In a servo's gear train, this pinion is pressed into a brass wheel and turns with it on a fixed, greased 2 mm pin at up to 2,670 rpm. Taking the wheel's upper face as zero, the wheel is 1.0 mm thick with a 2.8 mm H7 bore, a thrust face lies at -1.1 mm, and the next gear on the pin rests at +2.2 mm. It drives a wheel of 38 teeth, module 0.4, 20°, shifted inward by 0.35 module, which lies from +0.5 to +1.7 mm on an axis 9.4 mm away and is lowered into mesh from above; stall torque is 0.03 N m, and the yearly need is 50,000.

Centres of 9.4 mm and 38 teeth leave 9 teeth here, shifted outward by 0.35 module to match. The roots then lie at 2.88 mm, only 0.42 mm outside the bore. The tooth force at stall is 0.03 N m / 1.8 mm = 17 N, so that thin ring is 42CrMo4. The bar comes quenched and tempered and isn't hardened later, which would distort the reamed bore.

The bore is 2.03 mm. Pressing closes it by up to 0.02 mm, and it still runs on the pin.

The spigot is 2.835 mm across, 0.035 over the wheel's bore. It also lies just below the tooth roots, so the hob runs out over it without cutting it. At 1.1 mm long it passes the wheel by 0.1 mm and takes the thrust. The undersides of the teeth form the shoulder. The top corners have a 0.3 mm chamfer, so the next wheel slides into mesh.

The model, in CadQuery:

```python
"""Pinion A."""

import math
import cadquery as cq

LEAD_IN = 0.3


class Mesh:
    def __init__(self, module, pinion, wheel, shift, face, backlash):  # the wheel's teeth are thinned by the backlash
        self.module, self.pinion, self.wheel = module, pinion, wheel
        self.shift, self.face, self.backlash = shift, face, backlash


MESH_A = Mesh(0.3, 9, 50, 0.35, 1.0, 0.08)  # motor to gear A, at the finest hob's module
MESH_B = Mesh(0.4, 9, 38, 0.35, 1.2, 0.08)  # gear A to gear B
PRESSURE_ANGLE = 20
DECK_Z, DECK_T = 22.6, 1.2
PIN_BORE = 2.03
BUSH_L = 1.8
PINION_PRESS = 0.035
FACE_GAP = 0.5
BREAK = 0.1
MOUTH = 0.15
BORE_A = 2.8
GEAR_A_Z = DECK_Z - DECK_T + BUSH_L + MESH_A.face + BREAK  # each gear's height is that of its pinion's shoulder
OUTPUT_Z = GEAR_A_Z + MESH_B.face + 2 * FACE_GAP
SPIGOT_A = MESH_A.face + BREAK
FACE_A = OUTPUT_Z - GEAR_A_Z


def tip_diameter(module, teeth, shift):
    return module * (teeth + 2 + 2 * shift)


def pinion_d(mesh):
    return tip_diameter(mesh.module, mesh.pinion, mesh.shift)


def tooth_gaps(z, module, teeth, shift, backlash, tip, height):
    """The gaps between involute teeth, cut a little past the tip circle; a tooth points along +x."""
    pressure = math.radians(PRESSURE_ANGLE)
    base, root, out = module * teeth / 2 * math.cos(pressure), module * (teeth / 2 - 1.25 + shift), tip / 2 + 0.05 * module
    thick = module * (math.pi / 2 + 2 * shift * math.tan(pressure)) - backlash

    def flank(radius, side):
        roll = math.acos(min(base / radius, 1))
        half = math.pi / teeth - thick / (module * teeth) - (math.tan(pressure) - pressure) + (math.tan(roll) - roll)
        return radius * math.cos(half), side * radius * math.sin(half)

    foot = root + module / 5  # below it the root is round
    start = max(base, foot)
    radii = [start + (out - start) * share for share in (0, 0.08, 0.25, 0.55, 1)]

    outline = cq.Workplane("XY", origin=(0, 0, z)).moveTo(*flank(foot, 1))
    if foot < base:
        outline = outline.lineTo(*flank(base, 1))
    outline = (
        outline.spline([flank(radius, 1) for radius in radii[1:]], includeCurrent=True)
        .threePointArc((out, 0), flank(out, -1))
        .spline([flank(radius, -1) for radius in reversed(radii[:-1])], includeCurrent=True)
    )
    if foot < base:
        outline = outline.lineTo(*flank(foot, -1))
    gap = outline.threePointArc((root, 0), flank(foot, 1)).close().extrude(height).val()

    return cq.Workplane("XY").polarArray(0, 180 / teeth, 360, teeth).eachpoint(lambda loc: gap.moved(loc))


def pinion_gaps(z, mesh, height):
    return tooth_gaps(z, mesh.module, mesh.pinion, mesh.shift, 0, pinion_d(mesh), height)


mesh = MESH_B
face = FACE_A
seat = BORE_A
spigot = SPIGOT_A

bore, tip, neck = PIN_BORE / 2, pinion_d(mesh) / 2, (seat + PINION_PRESS) / 2
gear = (
    cq.Workplane("XZ")
    .polyline([
        (bore, MOUTH - spigot), (bore + MOUTH, -spigot), (neck - BREAK, -spigot), (neck, 3 * BREAK - spigot),
        (neck, 0), (tip, 0), (tip, face - LEAD_IN), (tip - LEAD_IN, face), (bore + MOUTH, face), (bore, face - MOUTH),
    ])
    .close()
    .revolve(360, (0, 0, 0), (0, 1, 0))
    .cut(pinion_gaps(0, mesh, face))
)

result = gear
```
